Equal mats insulate the ceiling of an incubator chamber. They go in after the cabinet has been welded and oven-coated, through its open bottom.

- Ceiling to cover: 864 mm wide and 587 mm deep. A 20 mm mat on the rear wall ends level with it, and that top edge should be covered too.
- Height between ceiling and cabinet top: 20.3 mm.
- Way in: up through a bay beside the chamber, 224 mm wide and 606 mm deep between the cabinet's foot flanges, then sideways across the ceiling and about 30 mm forward. Nobody can reach in above the chamber to fasten anything.
- Heat: at most 60 W through the whole ceiling at a difference of 40 K.
- The ceiling reaches 60 °C in use.
- 400 cabinets a year.

The way in decides the shape. A quarter of the ceiling is 216 mm wide and passes the 224 mm bay; a third would be 288 mm and wouldn't. Each mat is a plain rectangle of 595 × 216 mm, so it also fits between the foot flanges with 11 mm to spare. In place, it runs back over the rear wall's mat and closes that corner. At the front it stops 12 mm short and leaves that strip of the ceiling bare, though it should be covered too. For that, the mat must become 607 mm long. This is 1 mm more than there is between the flanges, but a foam mat passes them when one end goes up first.

The thickness is 15 mm. It leaves 5 mm above the mat while it is pushed across; a 20 mm mat would have 0.3 mm and would jam.

Closed-cell EPDM foam conducts about 0.04 W/mK and stands the temperature. Over the 0.50 m² that the mats cover, the loss is 0.04 / 0.015 × 40 × 0.50 = 53 W. The bare strip at the front is 0.01 m² and loses at most about 10 W/m²K, which adds 10 × 40 × 0.01 = 4 W. Together that is 57 W, inside the limit.

The mats simply lie on the ceiling, side by side, and need no holes or glue. They are laser-cut from flat sheet, so there is no tool to buy.

The part in FreeCAD (millimetres):

```python
"""Top lagging."""

import FreeCAD as App
import Part
from FreeCAD import Vector

THIN_T = 1.2
CHAMBER_W = 864
CHAMBER_X = -586
LAGGING = 20
TOP_LAGGING = 15
TOP_STRIPS = 4
LAGGING_X = -12

OUTER_X = CHAMBER_X - THIN_T
STRIP_W = CHAMBER_W / TOP_STRIPS

board = Part.makeBox(
    LAGGING_X - (OUTER_X - LAGGING),
    STRIP_W,
    TOP_LAGGING,
    Vector(OUTER_X - LAGGING, 0, 0),
)

result = board
Part.show(result)
```
